This is the roof of a 7-inch quadcopter and the seat for its battery. An 800 g pack and a 160 g action camera ride on it, and at full throttle they press down with 64 N. The pack is held by a 20 mm strap and should be able to shift a little fore and aft for balance.

Positions count from the centre of the board stack, x right and y toward the tail. The roof rests on eight round 5 mm standoffs at (±10.75, -71), (±10, -42.5), (±9.75, 34) and (±9.75, 81), tapped M3. Two upright camera plates, 2 mm thick, end in tabs 10 mm long and 2 mm high at (±10.6, -56.75), which the roof must locate. The pack's middle is near y = 1. Light weight is wanted, for 10,000 aircraft a year.

The longest free span is 76.5 mm, between the standoffs at -42.5 and 34. With all 64 N at its middle the moment is 64 x 76.5 / 4 = 1,220 N mm. I choose 2 mm carbon-epoxy plate, 36 mm wide at the seat. Strap slots and window leave at least 20 mm of that, so the stress is about 92 MPa, well under the plate's 600.

The strap slots are 36 mm long, so a 20 mm strap can shift by 16. They leave 4.8 mm of plate outside them. Away from the battery the roof narrows to 28.4 mm at the nose and 26.8 at the tail.

Three windows along the middle save weight, each crossed by two 1.6 mm webs. Further slots and openings lie toward nose and tail. The camera tabs get slots of 2.1 by 10.1 mm with rounded end reliefs, because a router leaves no square corner. The outline and screw holes are chamfered 0.3 mm on top.

The model, in CadQuery:

```python
"""Top plate. The battery seat and the roof of all three bays."""

from math import atan, degrees
import cadquery as cq

PLATE_T = 2
CORNER_R = 0.85
BLEND_R = 3
EDGE_BREAK = 0.3  # chamfer of outlines and lead-in of screw holes
SCREW_HOLE = 3.2
NOSE_X, NOSE_Y = 10.75, -71
CAGE_X, CAGE_Y = 10, -42.5
REAR_X, WAIST_Y, TAIL_Y = 9.75, 34, 81
CAMERA_GAP = 19.2
CAMERA_X = (CAMERA_GAP + PLATE_T) / 2
CAMERA_Y = (NOSE_Y + CAGE_Y) / 2
TAB_L, TAB_PLAY, RELIEF_REACH = 10, 0.05, 0.7  # the camera's screws draw each plate against the inner wall of its slots
CROSS_WEB = 1.6
TOP_CROSSES = [(-24, 22.5, 9.5, 11.5), (2.5, 15.5, 12, 12), (25.5, 14.5, 12, 10.5)]
TOP_NOSE_HALF, SEAT_HALF, TOP_TAIL_HALF = 14.2, 18, 13.4
TOP_FRONT, TOP_END = -75, 86.5
TOP_NOSE = [(7, -62, 3.5), (7, TOP_FRONT, 2.5), (TOP_NOSE_HALF, TOP_FRONT, 3.5)]
TOP_SEAT = [(TOP_NOSE_HALF, -33.5, 16), (SEAT_HALF, -22.5, 8), (SEAT_HALF, 22, 8), (TOP_TAIL_HALF, 33, 16)]
TOP_TAIL = [(TOP_TAIL_HALF, TOP_END, 4.5), (3.6, TOP_END, 2), (3.6, 77.5, BLEND_R)]
TAIL_WINDOW = [(3.3, 43.5, 2), (2.5, 71.5, 2)]
STRAP_X, STRAP_Y, STRAP_L, STRAP_W = 12.2, 1, 36, 2  # for 20 mm battery straps
TIE_X, TIE_Y, TIE_L, TIE_W = 8.8, 60.5, 24, 1.9
LEAD_WINDOW_Y, LEAD_WINDOW = -47.5, (9, 5.5, 1.5)
AERIAL_X, AERIAL_Y, AERIAL_HOLE = 6.2, 84, 2


def pair(x, y):
    return [(-x, y), (x, y)]


LONG_POSTS = pair(NOSE_X, NOSE_Y) + pair(CAGE_X, CAGE_Y)
SHORT_POSTS = pair(REAR_X, WAIST_Y) + pair(REAR_X, TAIL_Y)


def outline(corners):
    """A plate inside rounded corners, taken anticlockwise."""
    body = cq.Workplane("XY").polyline([(x, y) for x, y, _ in corners]).close().extrude(PLATE_T)
    for x, y, radius in corners:
        if radius:
            corner = cq.selectors.NearestToPointSelector((x, y, PLATE_T / 2))
            body = body.edges("|Z").edges(corner).fillet(radius)
    return body


def symmetric(right):
    """An outline from the corners of its right half, nose to tail."""
    return outline(right + [(-x, y, radius) for x, y, radius in reversed(right)])


def cross_window(y, length, front_w, rear_w):
    """Four triangles between two diagonal webs."""
    slant = degrees(atan((front_w + rear_w) / 2 / length))
    crossing = y + length * (front_w / (front_w + rear_w) - 0.5)
    window = (
        cq.Workplane("XY")
        .polyline(pair(front_w / 2, y - length / 2) + pair(-rear_w / 2, y + length / 2))
        .close()
        .extrude(PLATE_T)
    )
    for side in (-1, 1):
        web = (
            cq.Workplane("XY")
            .rect(CROSS_WEB, 2 * length)
            .extrude(PLATE_T)
            .rotate((0, 0, 0), (0, 0, 1), side * slant)
            .translate((0, crossing, 0))
        )
        window = window.cut(web)
    return window.edges("|Z").fillet(CORNER_R)


def tab_slots():
    """The camera plates' slots, with T-bone reliefs for the tabs' square corners."""
    width, between_reliefs = PLATE_T + 2 * TAB_PLAY, TAB_L + 2 * TAB_PLAY - 2 * CORNER_R
    reliefs = (
        cq.Workplane("XY")
        .pushPoints(pair(CAMERA_X, CAMERA_Y - between_reliefs / 2) + pair(CAMERA_X, CAMERA_Y + between_reliefs / 2))
        .slot2D(width + 2 * RELIEF_REACH, 2 * CORNER_R)
        .extrude(PLATE_T)
    )
    return (
        cq.Workplane("XY")
        .pushPoints(pair(CAMERA_X, CAMERA_Y))
        .rect(width, between_reliefs)
        .extrude(PLATE_T)
        .union(reliefs)
    )


part = symmetric(TOP_NOSE + TOP_SEAT + TOP_TAIL).faces(">Z").edges().chamfer(EDGE_BREAK)
for cross in TOP_CROSSES:
    part = part.cut(cross_window(*cross))

lead_l, lead_w, lead_r = LEAD_WINDOW
lead_window = (
    cq.Workplane("XY")
    .center(0, LEAD_WINDOW_Y)
    .rect(lead_l, lead_w)
    .extrude(PLATE_T)
    .edges("|Z")
    .fillet(lead_r)
)
part = part.cut(tab_slots()).cut(symmetric(TAIL_WINDOW)).cut(lead_window)

result = (
    part.faces(">Z")
    .workplane(origin=(0, 0, PLATE_T))
    .pushPoints(pair(STRAP_X, STRAP_Y))
    .slot2D(STRAP_L, STRAP_W, 90)
    .cutThruAll()
    .pushPoints(pair(TIE_X, TIE_Y))
    .slot2D(TIE_L, TIE_W, 90)
    .cutThruAll()
    .pushPoints(pair(AERIAL_X, AERIAL_Y))
    .hole(AERIAL_HOLE)
    .pushPoints(LONG_POSTS + SHORT_POSTS)
    .cskHole(SCREW_HOLE, SCREW_HOLE + 2 * EDGE_BREAK, 90)
)
```
